A motor controller rides on top of each drone arm and needs a tray that also cools it. The datum is the arm's axis at the tray's middle; x points to the motor, z up.

- Arm: 25 mm tube, with a 13 mm hole in its top at x = -25 for the leads.
- Strap under the tube at x = -36.5, with M2.5 screws coming up at y = ±17.5.
- Motor mount: a flange with its underside at z = 17.2 and two M3 clearance holes at x = 45.5, y = ±11. The flange begins at x = 41.5, the mount's body at x = 50.5.
- Board: 76 x 29 x 1.6 mm, M2.5 screws at (-34.5, -11) and (34.5, 11). It sheds its heat downward through a soft pad, 1 mm thick, to be squeezed by a fifth.
- Three phase leads leave at the motor end at z = 22.5, through a soft seal 15 mm wide that drops in from above.
- A gasketed cover closes the top at z = 26.9.

IP54; propeller air blows over it. 1,200 a year.

Heat decides the material: 6061 aluminium, milled in one piece so that floor and walls spread it to the air.

The pad lies on a floor at z = 14.5. Ledges at both ends and two seats at mid-length hold the board 0.8 mm higher, so the squeeze comes from the metal and not from the fitter. Walls are 1 mm and rise to 26.9, with a slot open at the top for the lead seal.

The tray has four more M2.5 threads for the board than the brief's two. A soft filled pad pressed by a fifth pushes back with some 0.03 N/mm², about 50 N over 1,600 mm². Between two screws 69 mm apart that force would bend a bare 1.6 mm board by about 1 mm, so the board would bow until most of the 0.2 mm was gone. Two of the threads are therefore at x = 0, y = ±11, on seats level with the ledges and with bosses below. With these alone, the two corners that have no screw would still lift by 0.1 mm or more, so the other two threads are there, at (-34.5, 11) and (34.5, -11). That leaves a bow of about 0.05 mm: 0.03 mm along the board and 0.02 mm across it.

The four take M2.5 x 6 cap screws with a patch lock, which reach 4.4 mm into the metal. The board's designer is asked for four 2.7 mm holes to match, with no parts or copper under the 4.5 mm heads and no copper on the seats. The pad's designer is asked for two notches, 0.2 mm clear of the middle seats, which are 4.8 mm wide and reach in from the walls to y = ±8.6. The notches must flare as the seats do: 3.2 mm corners widen these to 11.2 mm at the walls, and pad caught on them would hold the board up.

The inner end has a 25 mm saddle and ears for the strap's screws. The outer end hangs from the motor mount by a tongue with two M3 threads. From x = -4 outward the saddle is 0.3 mm larger in radius, which keeps the middle bosses off the tube too, so tube and mount do not fight over the tray's height.

Under the floor the block is hollowed to a 1 mm skin. A collar stays round the 13 mm lead hole, and bosses under the middle and outer board screws.

The part in CadQuery (millimetres):

```python
"""Controller tray."""

import math
import cadquery as cq

WHEELBASE = 1140
DIHEDRAL = 8
HINGE_R = 166
TUBE_OVER_PIN = 18
ROTOR_PLANE = 60  # over the tube's axis
SIN, COS = math.sin(math.radians(DIHEDRAL)), math.cos(math.radians(DIHEDRAL))
MOTOR_X = (WHEELBASE / 2 - HINGE_R + (TUBE_OVER_PIN + ROTOR_PLANE) * SIN) / COS
PITCH = {2.5: 0.45, 3: 0.5, 4: 0.7, 5: 0.8}
TUBE_D = 25
MOUNT_TOP = 19
MOUNT_FLANGE = 1.8
TONGUE_SCREWS = [(-36, y) for y in (-11, 11)]
ESC_X = MOTOR_X - 81.5
TRAY_HALF, TRAY_SIDE, TRAY_WALL, TRAY_LOW, TRAY_UNDER, TRAY_FLOOR, TRAY_TOP = 40.5, 16.5, 1, 8, 13.5, 14.5, 26.9
TRAY_TONGUE, TRAY_SADDLES, SADDLE_RELIEF, TONGUE_GAP, TONGUE_LOW = 50, (-32, 42.5), 0.3, 8, 11
STRAP_X, STRAP_W, STRAP_SCREW, STRAP_EAR, EAR_TOP = -36.5, 8, 17.5, 20.5, 18
RISER_X, RISER_D = -25, 13  # the hole for the leads
PAD_T = 1
ESC_SCREWS, LEDGE_X = [(-34.5, -11), (34.5, 11)], 31.5
BOARD_SCREWS = [(0, -11), (0, 11), (-34.5, 11), (34.5, -11)]  # they hold the board flat against the pad's push
SEAT_HALF, RELIEF_START = 2.4, -4  # half the width of a screw's seat and boss; the relief keeps the middle bosses off the tube
GLAND_HALF = 7.5
GLAND_LOW = 19


def block(x0, x1, y0, y1, z0, z1):
    return cq.Workplane("XY", origin=((x0 + x1) / 2, (y0 + y1) / 2, z0)).rect(x1 - x0, y1 - y0).extrude(z1 - z0)


def holes(points, z, d, depth):
    """Cylinders from height z: upwards, or downwards if the depth is negative."""
    return cq.Workplane("XY", origin=(0, 0, z)).pushPoints(points).circle(d / 2).extrude(depth)


def tapped(points, z, d, depth):
    """Blind tapped holes, with the tap drill's run-out."""
    run_out = math.copysign(2 * PITCH[d], depth)
    return holes(points, z, d, depth).union(holes(points, z, d - PITCH[d], depth + run_out))


STRAP_SCREWS = [(STRAP_X, s * STRAP_SCREW) for s in (1, -1)]
TRAY_TONGUE_SCREWS = [(x + MOTOR_X - ESC_X, y) for x, y in TONGUE_SCREWS]
BOARD_Z = TRAY_FLOOR + 0.8 * PAD_T  # the pad is squeezed by a fifth


def pad_pocket():
    """The pad's room: seats for the board's middle screws stand in from its walls."""
    inside, tip = TRAY_SIDE - TRAY_WALL, BOARD_SCREWS[1][1] - SEAT_HALF
    pocket = block(-LEDGE_X, LEDGE_X, -inside, inside, TRAY_FLOOR, BOARD_Z)
    for y0, y1 in ((tip, 20), (-20, -tip)):
        pocket = pocket.cut(block(-SEAT_HALF, SEAT_HALF, y0, y1, TRAY_FLOOR, BOARD_Z).edges("|Z").fillet(2))
    return pocket.edges("|Z").filter(lambda e: abs(e.Center().y) > inside - 0.1).fillet(3.2)


def tray_hollow():
    """Under the floor: a collar stays round the leads' hole, and bosses round the board's screws."""
    inside, collar, (x, y) = TRAY_SIDE - TRAY_WALL, RISER_D / 2 + 1.2, ESC_SCREWS[1]
    x_min, x_max = TRAY_SADDLES
    hollow = block(x_min, x_max, -inside, inside, TRAY_LOW, TRAY_UNDER)
    hollow = hollow.cut(
        block(-50, RISER_X + collar, -collar, collar, TRAY_LOW, TRAY_UNDER).edges("|Z and >X").fillet(collar - 0.01)
    )
    bosses = [(x - SEAT_HALF, 50, TONGUE_GAP, 2.4), (-SEAT_HALF, SEAT_HALF, y - SEAT_HALF, 2)]
    for x0, x1, near, r in bosses:
        for y0, y1 in ((near, 20), (-20, -near)):
            hollow = hollow.cut(block(x0, x1, y0, y1, TRAY_LOW, TRAY_UNDER).edges("|Z").fillet(r))

    def on_rim(edge):
        c = edge.Center()
        return abs(c.y) > inside - 0.1 or c.x < x_min + 0.1 or c.x > x_max - 0.1

    return hollow.edges("|Z").filter(on_rim).fillet(3.2)


def make_controller_tray():
    inside, end, ear = TRAY_SIDE - TRAY_WALL, TRAY_HALF - TRAY_WALL, STRAP_X + STRAP_W / 2
    tongue_top = MOUNT_TOP - MOUNT_FLANGE

    body = block(-TRAY_HALF, TRAY_HALF, -TRAY_SIDE, TRAY_SIDE, TRAY_LOW, TRAY_TOP).edges("|Z").fillet(4)
    ears = (
        block(-TRAY_HALF, ear, -STRAP_EAR, STRAP_EAR, TRAY_LOW, EAR_TOP)
        .union(block(-TRAY_HALF, 0, -TRAY_SIDE, TRAY_SIDE, TRAY_LOW, EAR_TOP))
        .edges("|Z")
        .filter(lambda e: abs(e.Center().x - ear) < 0.1 and abs(e.Center().y) < TRAY_SIDE + 0.1)
        .fillet(3.2)
        .edges("|Z and <X")
        .fillet(2)
    )
    tongue = block(0, TRAY_TONGUE, -TRAY_SIDE, TRAY_SIDE, TRAY_LOW, tongue_top).edges("|Z and >X").fillet(3)

    saddle = cq.Workplane("YZ", origin=(-TRAY_HALF, 0, 0)).circle(TUBE_D / 2).extrude(TRAY_HALF)
    # the outer end hangs from the motor mount
    relief = (
        cq.Workplane("YZ", origin=(RELIEF_START, 0, 0))
        .circle(TUBE_D / 2 + SADDLE_RELIEF)
        .extrude(TRAY_TONGUE - RELIEF_START)
    )

    return (
        body.union(ears)
        .union(tongue)
        .cut(block(-end, end, -inside, inside, BOARD_Z, TRAY_TOP).edges("|Z").fillet(3.2))
        .cut(pad_pocket())
        .cut(tray_hollow())
        .cut(block(TRAY_HALF, 60, -TONGUE_GAP, TONGUE_GAP, TRAY_LOW, tongue_top).edges("|Z").fillet(3.2))
        .cut(saddle)
        .cut(relief)
        .cut(block(TRAY_HALF - 3, 60, -20, 20, TRAY_LOW, TONGUE_LOW))
        .cut(holes([(RISER_X, 0)], TRAY_LOW, RISER_D, TRAY_FLOOR - TRAY_LOW))
        .cut(tapped(ESC_SCREWS + BOARD_SCREWS, BOARD_Z, 2.5, -5.2))
        .cut(tapped(STRAP_SCREWS, TRAY_LOW, 2.5, 5.8))
        .cut(holes(TRAY_TONGUE_SCREWS, TRAY_LOW, 3, tongue_top - TRAY_LOW))
        .cut(block(0, TRAY_TONGUE, -GLAND_HALF, GLAND_HALF, GLAND_LOW, TRAY_TOP))
    )


result = make_controller_tray()
```
